Behind a gait trainer's back pad, this part squeezes webbing 1.5 mm thick against a 4.76 mm aluminium plate: the root of a chest wing, 160 mm tall, and above and below it the ends of two 38 mm harness straps, which start 85 mm from the root's middle. The plate can be threaded M4 wherever needed, but a spine runs up it with its side face 19.5 mm from the root's centre line. If the patient hangs in the chest belt with 700 N, each wing pulls with 350 N; 60 are needed a year.

Root and straps are equally thick, so one flat bar can press all three and keeps the number of pieces down. It is 242 mm long, which covers the root and the first 36 mm of each strap. At 36 mm wide it stays 1.5 mm clear of the spine.

Four M4 at 40 mm spacing hold the root, and a pair 18 mm apart holds each strap, so that a strap cannot turn about a single screw. At a cautious 1.5 kN a screw and a friction of 0.2 on both faces, the root holds 4 x 1.5 x 0.2 x 2 = 2.4 kN against 350 N. The screws also pass through the webbing.

The bar is 6.35 mm 6061, stiff enough to spread the pressure between screws. It is laser-cut, with 4 mm corners and 4.5 mm holes. Left square where the webbing comes out from under it, a raw laser-cut edge can saw through webbing that holds a patient. So after cutting, the outer edges of both faces are rounded by 1 mm, and the holes deburred.

The model, in CadQuery:

```python
"""Wing clamp."""

import cadquery as cq

DECK_T = 6.35
CLEAR = {3: 3.4, 4: 4.5, 5: 5.5, 6: 6.6, 8: 9}
ROOT_SCREWS = (-60, -20, 20, 60)
WING_CLAMP_W = 36
HARNESS_Z = 109
HARNESS_SCREWS = (-9, 9)
WING_CLAMP_L, WING_CLAMP_SCREWS = 242, [(0, z) for z in ROOT_SCREWS] + [(x, s * HARNESS_Z) for x in HARNESS_SCREWS for s in (-1, 1)]
EDGE_R = 1  # a square edge can saw through the webbing

result = (
    cq.Workplane("XY")
    .box(WING_CLAMP_W, WING_CLAMP_L, DECK_T, centered=(True, True, False))
    .edges("|Z")
    .fillet(4)
    .faces("<Z or >Z")
    .edges()
    .fillet(EDGE_R)
    .faces(">Z")
    .workplane(origin=(0, 0, DECK_T))
    .pushPoints(WING_CLAMP_SCREWS)
    .hole(CLEAR[4])  # deburred on both faces
)
```
